- The visible metal face of a hinged flap that people grip to lift a socket column out of a worktop.
- Flap's top, measured from the lid's centre: a segment of a circle of radius 47.1 mm, ending in a straight rear edge 18.3 mm before the centre. Its outer edge is rounded by 1 mm. From the middle of the rear edge a plastic tail, 28 mm wide, runs on backward and stays bare.
- Fixing surface: a flat recess, 0.5 mm deep, in black PC-ABS; the face must end flush with the plastic round it.
- A brushed steel plate on the fixed lid continues the circle at a radius of 45 mm.
- Touched by damp fingers and wiped daily; no edge may catch.
- Needed: 30,000 a year.

Damp fingers land on this piece, so I choose stainless steel, brushed to match the plate next to it. A thickness of 0.4 mm leaves room for the glue in the recess and is still stiff enough to bond flat.

The arc has a radius of 45 mm, so that the two plates read as one disc. The straight edge lies 20.35 mm before the centre, 2 mm inside the flap's own edge; the plastic there shields the steel when the flap swings. That makes a segment about 78 mm long and 25 mm deep. Its two corners would be sharp points, so they are rounded to 1.5 mm.

It is a plain blank without holes, cut in one stroke from brushed strip. The burr goes underneath, into the glue. That glue needs room too: steel of 0.5 mm would fill the recess by itself, and even on a glue film of 0.05 mm its face would stand 0.05 mm proud of the plastic. So the glue is a double-sided acrylic film, 0.1 mm thick, and with the 0.4 mm of steel it makes up the recess's 0.5 mm: the face ends flush. The model below shows only the steel.

The part in OpenSCAD (millimetres):

```openscad
// Flap inlay.

$fn = 96;

SHEET = 0.4;  // on 0.1 of adhesive film, flush in the 0.5 recess
SEAM_Y = -17.7;
SEAM = 1.3;
INLAY_R = 45;
INLAY_EDGE = 2;
CORNER_R = 1.5;

chord_y = SEAM_Y - SEAM / 2 - INLAY_EDGE;

module segment() {
    intersection() {
        circle(r = INLAY_R, $fn = 360);
        translate([0, chord_y - INLAY_R])
            square(2 * INLAY_R, center = true);
    }
}

linear_extrude(height = SHEET)
    offset(r = CORNER_R)
        offset(delta = -CORNER_R)
            segment();
```
